Inside a robot's dry hull, a 0.19 kg balance weight slides fore and aft on two parallel rods; this is the rod. It spans the 37.5 mm gap between two plastic walls, each 2.5 mm thick and countersunk from outside for an M3 × 8 screw on the rod's axis, and it must also tie those walls together. The weight is 12.5 mm long, with a 5.0 mm guiding bore. Its drive pushes 8.75 mm above the rods, with up to 60 N when the weight is held against a wall. Make 200 a year.

The rod is both a slide and a tie, so it has to be straight, smooth and threaded at both ends. I turn it from 303 stainless, which cuts and taps well and won't rust in a damp hull, and then grind it to 4.92 mm. That leaves 0.08 mm in the weight's bore: free to slide, but too little to let it cock noticeably.

The length is exactly the 37.5 mm between the walls, so each screw clamps its wall against the end of the rod. The M3 threads are 7 mm deep; an 8 mm screw through a 2.5 mm wall reaches in 5.5 mm and doesn't bottom.

With 60 N acting 8.75 mm above, the moment is 525 N mm. Even if one rod takes it all at a tapped end, the stress is about 52 MPa. The ends have 0.3 mm chamfers, which help the weight on.

The part in FreeCAD (millimetres):

```python
"""Guide rod."""

import FreeCAD as App
import Part
from FreeCAD import Vector

TAP_RUN_OUT = 2
CARRIER_L = 42.5
CARRIER_WALL = 2.5
ROOM_L = CARRIER_L - 2 * CARRIER_WALL
ROD_D, ROD_PLAY, ROD_THREAD_L = 5, 0.08, 7


def drill(shape, origin, z, d, depth):
    """A hole that runs from the origin against z."""
    return shape.cut(Part.makeCylinder(d / 2, depth, origin, z * -1))


def tapped_m3(shape, origin, z, depth):
    """A blind M3 hole, drilled deeper than its thread."""
    shape = drill(shape, origin, z, 3, depth)
    return drill(shape, origin, z, 2.5, depth + TAP_RUN_OUT)


rod = Part.makeCylinder((ROD_D - ROD_PLAY) / 2, ROOM_L)
rod = rod.makeChamfer(0.3, [e for e in rod.Edges if isinstance(e.Curve, Part.Circle)])
rod = tapped_m3(rod, Vector(0, 0, ROOM_L), Vector(0, 0, 1), ROD_THREAD_L)
rod = tapped_m3(rod, Vector(0, 0, 0), Vector(0, 0, -1), ROD_THREAD_L)

result = rod
Part.show(result)
```
